Servo motor shaft, 20,000 a year. Stations run along the axis from the mounting face, forward positive.

- Pulley: bore 18.96 H6, seated from 18 forward against a shoulder. The belt pulls 490 N at 43.5, with 98 N of thrust, 13.8 N m and 3000 rpm.
- Seal lip for 28 mm, at 1 to 6.
- Front bearing 30 × 62 × 16, from −0.5 to −16.5, pressed on from the front.
- Rotor core, 32 mm bore, from −21.5 to −60.5, then a 7 mm ring of the same bore; both from the rear.
- Rear bearing 20 × 47 × 14, from −78 to −92, from the rear.
- Encoder coupling: a disc from −93.5 to −97.5 with two opposite windows for lugs 2.5 and 3.5 mm wide, between radii of 6.5 and 9.25. One flank of both lies 1.5 mm from the axis, on the right as seen from behind with the narrow window up.
- For pressing, the shaft stands on a 12 mm anvil at its tail.

Everything slides on from one end or the other, so the steps rise from both ends to a 38 mm collar. The front bearing and the core butt against it. The shaft is turned from C45 bar, 155.5 mm long, and its journals are ground.

The pulley's seat is 19 h6, which gives 0.014 to 0.04 mm of shrink. Beside its shoulder a grinding relief leaves 18.4 mm, the weakest section: 490 N × 25.5 mm / 612 mm³ = 20 MPa of bending, and 13.8 N m / 1223 mm³ = 11 MPa of shear. Together they make √(20² + 3 × 11²) = 28 MPa, little for this steel. The 28 mm step carries the seal and is the pulley's shoulder. At 3000 rpm it passes the lip at π × 0.028 m × 50/s = 4.4 m/s, which calls for about 55 HRC; plain C45 bar has only some 200 HB, and the lip would wear a groove in it. So the step is induction hardened to 55 HRC from 1 to 8 and then ground there, with at least 0.5 mm of the hard depth left.

Bearing journals are up to 0.011 mm over size, so the inner rings can't creep. The core's seat is 32.06 mm and knurled, to carry torque without a key.

At the tail, two lugs 5 mm long stand round a 13 mm clearance, and the anvil reaches the shaft's solid end between them. Their unequal widths let the coupling go on one way only. Lead-ins of 0.6 mm help it to enter.

The part in CadQuery (millimetres):

```python
"""Shaft. z is the station."""

from math import radians, tan
import cadquery as cq

FRONT_L = 18.5
FRAME_L = 46
Z_FRAME = -FRONT_L
Z_REAR = Z_FRAME - FRAME_L
REAR_BODY_L = 33
REAR_WALL = 3.5
SHEET, SHEETS = 0.5, 78                             # the rotor core's sheets; the stack is gauged to length within one sheet
STACK = SHEET * SHEETS
Z_STACK = Z_FRAME - 3                               # front face of the rotor core
# The seal's track on the 28 mm step is induction hardened to 55 HRC from 1 to 8, at least 0.5 deep after grinding
SHAFT_END, SHAFT_D, SHOULDER_D, Z_SHOULDER = 58, 19, 28, 18   # 19 h6 x 40
FRONT_BEARING = (30, 62, 16)
REAR_BEARING = (20, 47, 14)
JOURNAL_GRIP = 0.011
Z_FRONT_BEARING = -0.5                              # its front face
Z_RETAINER = Z_FRONT_BEARING - FRONT_BEARING[2]
WAVE_GAP = 2
Z_REAR_BEARING = Z_REAR - (REAR_BODY_L - REAR_WALL - WAVE_GAP - REAR_BEARING[2])
COLLAR_D, CORE_SEAT_D, CORE_GRIP, NECK_D = 38, 32, 0.06, 26
RELIEF_W, RELIEF_DEPTH = 2, 0.3                     # grinding reliefs
BALANCE_L = 7
STUB_D, STUB_BORE, DOG_L, DOG_EDGE = 18.5, 13, 5, 0.6
DOG_FLANK, DOG_WIDTHS = 1.5, (2.5, 3.5)


def lean(length, angle):
    return length * tan(radians(angle))


def section(corners):
    """Half a section through the axis; a corner is (r, z)."""
    return cq.Workplane("XZ").polyline(corners).close()


Z_BALANCE = Z_STACK - STACK
Z_SEAT_END = Z_BALANCE - BALANCE_L
Z_JOURNAL_END = Z_REAR_BEARING - REAR_BEARING[2] - 0.5
Z_TAIL = Z_JOURNAL_END - DOG_L
SHAFT_FRONT = [(COLLAR_D, Z_RETAINER, 0.3), (FRONT_BEARING[0] + JOURNAL_GRIP, Z_FRONT_BEARING + 0.5, 0.3), (SHOULDER_D, Z_SHOULDER, 0.5), (SHAFT_D, SHAFT_END, 1)]
SHAFT_REAR = [(COLLAR_D, Z_STACK, 0.3), (CORE_SEAT_D + CORE_GRIP, Z_SEAT_END - 0.5, 0.5), (NECK_D, Z_REAR_BEARING, 0.3),
              (REAR_BEARING[0] + JOURNAL_GRIP, Z_JOURNAL_END, 0.3), (STUB_D, Z_TAIL, 0.3)]
RELIEFS = [(FRONT_BEARING[0], Z_RETAINER, 1), (SHAFT_D, Z_SHOULDER, 1), (REAR_BEARING[0], Z_REAR_BEARING, -1)]
CENTRE_D = 5                                        # centre hole in the shaft's end


def steps(rows, way):
    """The outline (r, z) of a stepped shaft, from its largest step outward."""
    points = []
    for (d, z, edge), before in zip(rows, [None, *rows]):
        if before:
            points.append((d / 2, before[1]))
        points += [(d / 2, z - way * edge), (d / 2 - edge, z)]
    return points


DOG_BACKS = [DOG_FLANK - width for width in DOG_WIDTHS]      # the lugs' other flanks: at +y, at -y


def dog_cuts():
    """What is taken from a shaft's end to leave its two lugs, with their lead-in; their root is at z = 0 and they point along +z."""
    cuts = cq.Workplane("XY").circle(STUB_D / 2 + 1).extrude(DOG_L)
    for back, way in zip(DOG_BACKS, (1, -1)):
        lug = [(back, 0), (DOG_FLANK, 0), (DOG_FLANK, DOG_L - DOG_EDGE), (DOG_FLANK - DOG_EDGE, DOG_L), (back + DOG_EDGE, DOG_L), (back, DOG_L - DOG_EDGE)]
        cuts = cuts.cut(section(lug).extrude(-way * STUB_D))
    return cuts.union(cq.Workplane("XY").circle(STUB_BORE / 2).extrude(DOG_L))


shaft = section([(0, Z_TAIL), *steps(SHAFT_REAR, -1)[::-1], *steps(SHAFT_FRONT, 1), (CENTRE_D / 2, SHAFT_END),
                 (0, SHAFT_END - lean(CENTRE_D / 2, 60))]).revolve(360, (0, 0, 0), (0, 1, 0))
for d, z, way in RELIEFS:
    root = d / 2 - RELIEF_DEPTH
    shaft = shaft.cut(cq.Workplane("XY", origin=(0, 0, z)).circle(d / 2 + 0.5).circle(root).extrude(way * RELIEF_W))
shaft = shaft.cut(dog_cuts().rotate((0, 0, 0), (0, 1, 0), 180).translate((0, 0, Z_JOURNAL_END)))

result = shaft
```
